The top surface of a moving platform carries 20 kg of ballast, which students bolt on with M5 screws in changing patterns, and stops at about 23 m/s². It lies on stiff aluminium bars, 20 or 30 mm wide, that run from the centre to six corners. It is glued to them along their length, and held at each corner by an M8 screw at 458 mm radius. Rails around it leave a hexagon of 508 mm from the centre to each side. A sensor stack stands on four M3 screws, 45 × 61 mm apart, with its middle 20 mm from the centre; an M4 earth screw is also needed. Keep the moving mass low. One a year.

The bars carry the bending, so the deck only has to spread the ballast onto them and give it a flat face. A laser-cut 5052 sheet of 4 mm does this. In a stop the ballast presses with 20 × (9.8 + 23) = about 660 N.

The outline is a hexagon of 1,000 mm across corners, whose sides lie 433 mm from the centre, inside the rails. Six triangular windows leave spokes 156 mm wide over the bars and take out about 1.8 kg. Their corners have a 12 mm radius.

Sixteen 5.5 mm holes take the ballast's M5 bolts. Six 9 mm holes take the corner screws. The sensor and earth screws are small, so their threads are cut straight into the sheet. Two 4 mm holes beside the earth screw let a cable tie hold its lead.

The model, in build123d:

```python
"""Deck."""

import math
from build123d import *

STATIONS = {"right": 0, "front right": 60, "front left": 120, "left": 180, "rear left": 240, "rear right": 300}
TAN30 = math.tan(math.radians(30))
CLEAR = {3: 3.4, 4: 4.5, 5: 5.5, 6: 6.6, 8: 9, 10: 11, 12: 13}


def polar(r, angle):
    return r * math.cos(math.radians(angle)), r * math.sin(math.radians(angle))


def circle_of(d, count, start=0):
    return [polar(d / 2, start + 360 * k / count) for k in range(count)]


def turned(points, angle):
    c, s = polar(1, angle)
    return [(x * c - y * s, x * s + y * c, *rest) for x, y, *rest in points]


def both_sides(points):
    return [(x, side * y) for x, y in points for side in (1, -1)]


SPARE_D = 8
DECK_R, DECK_T, DECK_BOLT_R, DECK_SPOKE, WINDOW_FLAT, WINDOW_R = 500, 4, 458, 156, 375, 12
DECK_OUTLINE = [(x, y, 3) for x, y in circle_of(2 * DECK_R, 6)]
WINDOWS = [turned([(DECK_SPOKE, 0, WINDOW_R), *[(WINDOW_FLAT, side * (WINDOW_FLAT - DECK_SPOKE) * TAN30, WINDOW_R) for side in (-1, 1)]], a + 30) for a in STATIONS.values()]
DECK_SPARES = [p for a in STATIONS.values() for p in turned(both_sides([(400, 22)]), a)]
DECK_FIXING_D = CLEAR[5]  # each takes an M5 bolt and nut: eight through a rib, eight beside one
DECK_FIXINGS = [(side * x, y + dy) for y in (-183, 250) for x, dy in ((101, 0), (149, 0), (111, -50), (139, -50)) for side in (1, -1)]
STACK_Y = 20
STACK_HOLES = [(i * 22.5, j * 30.5) for i in (1, -1) for j in (1, -1)]
TIE_X = 4.5
DECK_EARTH_AT, DECK_EARTH_WAY, DECK_TIE, DECK_TIE_HOLE = (12, 66), 100, 26, 4  # the earth lug, and the tie on its lead, lie in front of the stack
DECK_TIE_HOLES = [(DECK_EARTH_AT[0] + x, DECK_EARTH_AT[1] + y) for x, y in turned(both_sides([(DECK_TIE, TIE_X)]), DECK_EARTH_WAY)]


def outline(corners, plane=Plane.XY):
    """A polygon whose corners (x, y, radius) are rounded."""
    with BuildSketch(plane) as sketch:
        Polygon(*[c[:2] for c in corners], align=None)
        for x, y, r in (c for c in corners if len(c) > 2 and c[2]):
            fillet(sketch.vertices().sort_by_distance((x, y, 0))[0], r)
    return sketch.sketch


DECK_CUT = [(CLEAR[8], circle_of(2 * DECK_BOLT_R, 6)), (SPARE_D, DECK_SPARES), (DECK_FIXING_D, DECK_FIXINGS), (DECK_TIE_HOLE, DECK_TIE_HOLES)]
DECK_TAPPED = [(3, [(x, y + STACK_Y) for x, y in STACK_HOLES]), (4, [DECK_EARTH_AT])]

with BuildPart() as p:
    with BuildSketch():
        add(outline(DECK_OUTLINE))
        for window in WINDOWS:
            add(outline(window), mode=Mode.SUBTRACT)
        for d, places in [*DECK_CUT, *DECK_TAPPED]:
            with Locations(*places):
                Circle(d / 2, mode=Mode.SUBTRACT)
    extrude(amount=DECK_T)

result = p.part
```
